A low-profile servo that pitches a robot's tail needs a cradle to carry it into the tail's bracket from below, five a year. From the pitch axis (x rearward, y right from the robot's middle plane, z up), the servo's case runs from x -30.3 to 10.1 and z ±10; the undersides of its ears lie at y -7.35, with holes for M3 at x -34.85 and 14.65, z ±5. The bracket has seats facing down at z -10.2 with pilot holes for 2.2 mm screws at (x -3.5, y -27.7) and (15, -20.5). Its cheek has its inner face at y -25.2, and under the outer seat a notch from x -6.7 to -0.3 that reaches y -30.1. A panel between x -26 and -22 leaves y -18.6 to 1.35 free below the servo, down to z -16. The stalled servo brings 1.2 N m about the axis, and a lead of three 0.9 mm wires that flexes with the tail must be anchored near x -7, y -3.

Servo and cradle go in as one unit, so the servo can be screwed down on the bench. The 1.2 N m acts on the ears as a couple of 1.2 / 0.0495 = 24 N, up at one end and down at the other.

Two posts, 8 mm deep, stand under the ears, each with two M3 inserts. They rise from a 3.3 mm plate that lies 0.2 under the case. On the bracket's screws, 18.5 mm apart, the same torque is 65 N; a 9.5 mm screw leaves 6.2 mm of thread in the bracket.

The plate is narrow at the front, to y -18, so that it passes the panel. Behind that it widens to the bracket's cheek, and a tongue reaches the outer screw.

A small bar, 4 x 1.5 mm, with a slot beside it takes a cable tie for the tail's lead. Sintered PA12 gives posts, plate and bar in one piece.

CAD program (CadQuery, mm):

```python
"""Servo cradle. The pitch axis is y."""

import cadquery as cq

INSERT_DEPTH = 5.2
TAPPING_HOLE = 2.4
BRACKET_FRONT = -14
BRACKET_WALL = 2.5
BRACKET_ROOM = 50.4
SERVO_L = 40.4
SERVO_W = 20
SERVO_AXIS = 10.1
SERVO_HOLES_X = 49.5
SERVO_HOLES_Y = 10
SERVO_MID = SERVO_AXIS - SERVO_L / 2
SERVO_HOLES = [(SERVO_MID + x * SERVO_HOLES_X / 2, y * SERVO_HOLES_Y / 2) for x in (-1, 1) for y in (-1, 1)]
HORN_FACE = 14.6
CRADLE_T, CRADLE_TOP, CRADLE_RAIL, POST_T, POST_END = 3.3, -10.2, -18, 8, 3.65
CRADLE_SCREWS = [(-3.5, -27.7), (15, -20.5)]
TIE_X = -7.25
TIE_W = 2.5
TIE_T = 1
TIE_BAR_W = 4
TIE_BAR_T = 1.5
TEAL_W = 14.5
SERVO_Y = TEAL_W / 2 - HORN_FACE  # plane of the pitch servo's ears
TIE_Y, TIE_Z = SERVO_Y + TIE_T + 1 + TIE_BAR_W / 2, CRADLE_TOP - CRADLE_T  # underside of the tie's bar, from the pitch axis


def slab(x0, x1, y0, y1, z0, z1):
    """A block between six faces."""
    return cq.Workplane("XY", origin=(x0, y0, z0)).box(x1 - x0, y1 - y0, z1 - z0, centered=False)


front, rear = SERVO_HOLES[0][0] - POST_END, SERVO_HOLES[-1][0] + POST_END
inside, cheek = BRACKET_FRONT + BRACKET_WALL + 0.3, 0.3 - BRACKET_ROOM / 2
ax, ay = CRADLE_SCREWS[0]

cradle = (
    cq.Workplane("XY", origin=(0, 0, CRADLE_TOP))
    .polyline([
        (front, CRADLE_RAIL),
        (inside - 3, CRADLE_RAIL),
        (inside, cheek),
        (ax - 3, cheek),
        (ax - 3, ay - 2.2),
        (ax + 3, ay - 2.2),
        (ax + 3, cheek),
        (rear, cheek),
        (rear, SERVO_Y),
        (front, SERVO_Y),
    ])
    .close()
    .pushPoints(CRADLE_SCREWS)
    .circle(TAPPING_HOLE / 2)
    .extrude(-CRADLE_T)
    .union(slab(front, SERVO_AXIS - SERVO_L - 0.25, SERVO_Y - POST_T, SERVO_Y, CRADLE_TOP, SERVO_W / 2))
    .union(slab(SERVO_AXIS + 0.25, rear, SERVO_Y - POST_T, SERVO_Y, CRADLE_TOP, SERVO_W / 2))
)

inserts = cq.Workplane("XZ", origin=(0, SERVO_Y, 0)).pushPoints(SERVO_HOLES).circle(4 / 2).extrude(INSERT_DEPTH)
cradle = cradle.cut(inserts)

# bar and slot for the lead's tie
cradle = cradle.union(
    slab(TIE_X - TIE_W / 2 - 2.5, TIE_X + TIE_W / 2 + 2.5, SERVO_Y, TIE_Y + TIE_BAR_W / 2, TIE_Z, TIE_Z + TIE_BAR_T)
).cut(
    slab(TIE_X - TIE_W / 2 - 0.5, TIE_X + TIE_W / 2 + 0.5, SERVO_Y, TIE_Y - TIE_BAR_W / 2, TIE_Z, TIE_Z + TIE_BAR_T)
)

result = cradle
```
